- Closes the top of a carriage ring round a beam. Datum: carriage middle (x), the beam's front face (y, to the rear), the beam's underside (z).
- Front wall: its inner face at y -19. Rear wall: its inner face at y 129. Both are 222 mm wide here; the rear one ends at z 266, the front one runs on upward.
- Below: a fixed beam cover, with screw heads up to z 245.2.
- Air pads press the two walls apart with 1080 N at z 45. The ring's bottom plate, centred at z -26.5, takes the rest of this load.
- The front wall must return to the same place after service.
- A sensor lead with a 12 mm plug passes down at x -67, y -10.
- Weight counts, as the carriage accelerates.
- 60 a year.

This plate is a tie. Taking moments about the bottom plate, its share of the pads' force is 1080 × 71.5 / 285 = 271 N. Even across its windows about 1650 mm² remains, so the stress is only 0.16 MPa. Squareness matters more than strength.

It is a 222 x 148 mm piece of 15 mm 6061 plate, lying at z 251 to 266. That leaves nearly 6 mm above the cover's screw heads. The thickness also gives room for M6 threads in the edges: four at the front and three at the rear.

Two windows of 56 x 90 mm save weight and leave a 55 mm rib in the middle. Two reamed holes in the front edge meet pins in the front wall, 164 mm apart. A 13 mm hole passes the lead with its plug on.

Both faces are milled, and a jig guides the edge holes.

CAD program (CadQuery, mm):

```python
"""Top plate."""

import cadquery as cq

BOTH = (-1, 1)
SCREW_D, SCREW_L, PITCH = 6, 20, 1
DOWEL_D, DOWEL_L, REAMING = 6, 16, 0.2  # ISO 2338 m6 in H7
PLATE = 15
PAD_T = 17
PAD_GAP = 2
GAP = PAD_T + PAD_GAP
BEAM_D = 110
SPINE_X = 111
X_HEAD_HOLE = (-67, -10)
REAR_Y = BEAM_D + GAP
TIE_Z = 251
COUPLING = (12, 36)
HEAD_HOLE_D = COUPLING[0] + 1  # a read head's lead goes through with its plug on

EDGE = PLATE / 2
SUNK = 7
THREAD = SCREW_L - (PLATE - SUNK) + 2 * PITCH
FRONT_SCREWS = [(way * x, 0) for x in (40, 95) for way in BOTH]
REAR_SCREWS = [(way * 95, 0) for way in (-1, 0, 1)]
FRONT_DOWELS = [(side * 82, 0) for side in BOTH]


def edge_holes(d, depth, y, points):
    """Holes into the edge at y; a negative depth runs towards +Y."""
    return cq.Workplane("XZ", origin=(0, y, TIE_Z + EDGE)).pushPoints(points).circle(d / 2).extrude(depth)


def tapped_holes(y, way, points):
    """Threads at their major diameter; a blind one is drilled three pitches deeper."""
    thread = edge_holes(SCREW_D, way * THREAD, y, points)
    drilled = edge_holes(SCREW_D - PITCH, way * (THREAD + 3 * PITCH), y, points)
    return thread.union(drilled)


def dowel_holes(y, way, points):
    """Drilled, and reamed a little past the pin's end."""
    reamed = edge_holes(DOWEL_D, way * (DOWEL_L + 2) / 2, y, points)
    drilled = edge_holes(DOWEL_D - REAMING, way * (DOWEL_L + 3) / 2, y, points)
    return reamed.union(drilled)


windows = (
    cq.Workplane("XY", origin=(0, BEAM_D / 2, TIE_Z))
    .pushPoints([(side * SPINE_X / 2, 0) for side in BOTH])
    .rect(SPINE_X - 55, BEAM_D - 20)
    .extrude(PLATE)
    .edges("|Z")
    .fillet(15)
)
head_hole = cq.Workplane("XY", origin=(0, 0, TIE_Z)).moveTo(*X_HEAD_HOLE).circle(HEAD_HOLE_D / 2).extrude(PLATE)

plate = (
    cq.Workplane("XY", origin=(0, (REAR_Y - GAP) / 2, TIE_Z))
    .rect(2 * SPINE_X, REAR_Y + GAP)
    .extrude(PLATE)
    .cut(windows)
    .cut(tapped_holes(-GAP, -1, FRONT_SCREWS))
    .cut(tapped_holes(REAR_Y, 1, REAR_SCREWS))
    .cut(dowel_holes(-GAP, -1, FRONT_DOWELS))
    .cut(head_hole)
)

result = plate
```
